The part is the front panel that closes the upper cabin of a delivery robot. It tips back by 85° to park under the roof.

Datum: floor level at the robot's centre; y to the rear. The opening is 320 mm wide and starts at z 682. A light surround bulges up to z 691 in the middle, as the top of an ellipse 109 mm wide and 48 mm high, centred on z 667. The top edge is at z 894 at the sides, rises to 908 at x ±68 and drops to 899 between x ±57. The outside continues the body's bowed front, about y −180 in the middle and −167 near the sides.

Four steel brackets carry the panel. Each meets it in the plane y −146 at x ±144, with two screws 16 mm apart, one above the other, centred on z 708 or z 858.

Guests may push on it with 150 N. It is seen from close by and wiped daily. Volume: 3,000 a year.

A bowed, visible panel with eight fixing points calls for an injection moulding. ABS gives a good surface and takes thread-forming screws.

The outline keeps 2 mm from the opening all round and follows the bulge of the light below. The brackets meet the panel well behind its skin, so eight bosses, 7.5 mm at the tip, reach back to y −146. All point along y, the way the mould opens. Their 2.9 mm pilot holes stop 3 mm short of the outer face.

The wall is 4 mm. With 150 N in the middle between brackets 288 mm apart, the lowest section, 204 mm high, sees 150 × 288 / 4 / (204 × 4² / 6) = 20 MPa, about half of what ABS bears. Stiffness is the weak side. As a flat strip the panel would give about 30 mm, and how far its bow reduces that has to be tested.

The part in FreeCAD (millimetres):

```python
"""Upper door."""

import FreeCAD as App
import Part
from FreeCAD import Vector
import math


def sin(angle):
    return math.sin(math.radians(angle))


def cos(angle):
    return math.cos(math.radians(angle))


def tan(angle):
    return math.tan(math.radians(angle))


def both(*spots):
    """Each spot on the robot's left (+x) and again on its right."""
    return [(side * x, *rest) for side in SIDES for x, *rest in spots]


SIDES = (1, -1)
FRONT = Vector(0, -1, 0)
WALL = 3
THIN = 2.5
DOOR_GAP = 2
LEAST_DRAFT = 0.6
BOSS_D, PILOT_D = 7.5, 2.9  # for 3.5 thread-forming screws
SEAM_R = 238
SEAM_Z = 362
WAIST_Z, WAIST = 667, (193, 180, 206, 10, 6, 24, 16, 0.02)
CROWN_Z, CROWN = 979, (204, 178, 219, 14, 5.5, 14, 0, 0.07)
HALO = (52, 21.5)
CABIN_X = 160
STILE_Z = 894
DOOR_WALL = 4
BAR_HIGH = 682
BROW_EDGE = [(CABIN_X, STILE_Z), (68, 908), (57, 899)]
UPPER = dict(hinge=(-132, 858), roller=(-92, 708))
HINGE_REACH = 14
ROLLER_REACH = 54
DOOR_BOSS_X = 144
DOOR_BOSS_PITCH = 16


def peg(at, way, d, length, draft):
    """A round body of diameter d at its start, which widens along way by the draft."""
    return Part.makeCone(d / 2, d / 2 + length * tan(draft), length, Vector(*at), way)


def pilot(at, way, depth):
    return peg(at, way, PILOT_D, depth, -LEAST_DRAFT)


def prism(y, points, length, radius):
    """An outline of (x, z) points at y, extruded to the front, with rounded corners."""
    corners = [Vector(x, y, z) for x, z in points]
    body = Part.Face(Part.makePolygon(corners + corners[:1])).extrude(FRONT * length)
    return body.makeFillet(radius, [e for e in body.Edges if e.BoundBox.YLength > length / 2])


def symmetric(points):
    return [*points, *((-u, v) for u, v in reversed(points))]


def root(function, low, high):
    """Where a rising function passes zero."""
    for _ in range(40):
        middle = (low + high) / 2
        low, high = (low, middle) if function(middle) > 0 else (middle, high)
    return low


def plan_radius(plan, angle):
    half, front, back, full_front, full_back, bow_front, bow_back, widening = plan
    deep, full, bow = (front, full_front, bow_front) if sin(angle) < 0 else (back, full_back, bow_back)

    def outside(r):
        across = abs(r * cos(angle)) / (half + widening * r * sin(angle))
        return across**full + abs(r * sin(angle) / (deep - bow * across**2)) ** full - 1

    return root(outside, 100, 320)


def skin_point(angle, z, depth=0):
    """The body flows from the round base into the waist, and widens again to the crown."""

    def surface(a, h):
        far, end = (SEAM_R, SEAM_Z) if h < WAIST_Z else (plan_radius(CROWN, a), CROWN_Z)
        share = (h - WAIST_Z) / (end - WAIST_Z)
        waist = plan_radius(WAIST, a)
        r = waist + (far - waist) * share**2 * (2 - share)
        return Vector(r * cos(a), r * sin(a), h)

    normal = (surface(angle + 0.1, z) - surface(angle - 0.1, z)).cross(surface(angle, z + 1) - surface(angle, z - 1))
    normal.normalize()
    level = Vector(normal.x, normal.y, 0)
    return surface(angle, z) - level * (depth / level.Length**2)


def skin(depth):
    """The front of the body's outer solid, depth under its surface; deeper ones run further round."""
    step, beyond = 3, 3 * math.ceil(depth / 2)
    first, last = -147, -33
    sections = []
    for z in range(WAIST_Z - 320, WAIST_Z + 321, 80):
        points = [skin_point(angle, z, depth) for angle in range(first - beyond, last + beyond + 1, step)]
        curve = Part.BSplineCurve()
        curve.interpolate(Points=points, Parameters=[float(i) for i in range(len(points))])
        sections.append(Part.Wire([curve.toShape(), Part.LineSegment(points[-1], points[0]).toShape()]))
    return Part.makeLoft(sections, True, False, False, 8)


def front_y(x, z, depth=0):
    return skin_point(root(lambda a: skin_point(a, z, depth).x - abs(x), -90, -30), z, depth).y


def front_halo(grow):
    """The ellipse in the middle of the light's outline across the front."""
    centre = Vector(0, -110, WAIST_Z)
    ellipse = Part.Ellipse(centre + Vector(HALO[0] + grow, 0, 0), centre + Vector(0, 0, HALO[1] + grow), centre)
    return Part.Face(Part.Wire(ellipse.toShape())).extrude(FRONT * 100)


def door_bosses(door):
    return both(*((DOOR_BOSS_X, y - reach, z + s * DOOR_BOSS_PITCH / 2) for (y, z), reach in ((door["hinge"], HINGE_REACH), (door["roller"], ROLLER_REACH)) for s in SIDES))


def door_panel(door, points, radius):
    panel = prism(-110, symmetric(points), 150, radius).cut(front_halo(THIN + DOOR_GAP - 0.1))
    panel = panel.common(skin(0))
    bosses = [peg(at, FRONT, BOSS_D, 60, LEAST_DRAFT) for at in door_bosses(door)]
    panel = panel.cut(skin(DOOR_WALL).cut(bosses))
    return panel.cut([pilot((x, y, z), FRONT, y - front_y(x, z, WALL)) for x, y, z in door_bosses(door)])


half = CABIN_X - DOOR_GAP

result = door_panel(UPPER, [(half, BAR_HIGH + DOOR_GAP), *((min(x + 1, half), z - DOOR_GAP) for x, z in BROW_EDGE)], 3)
Part.show(result)
```
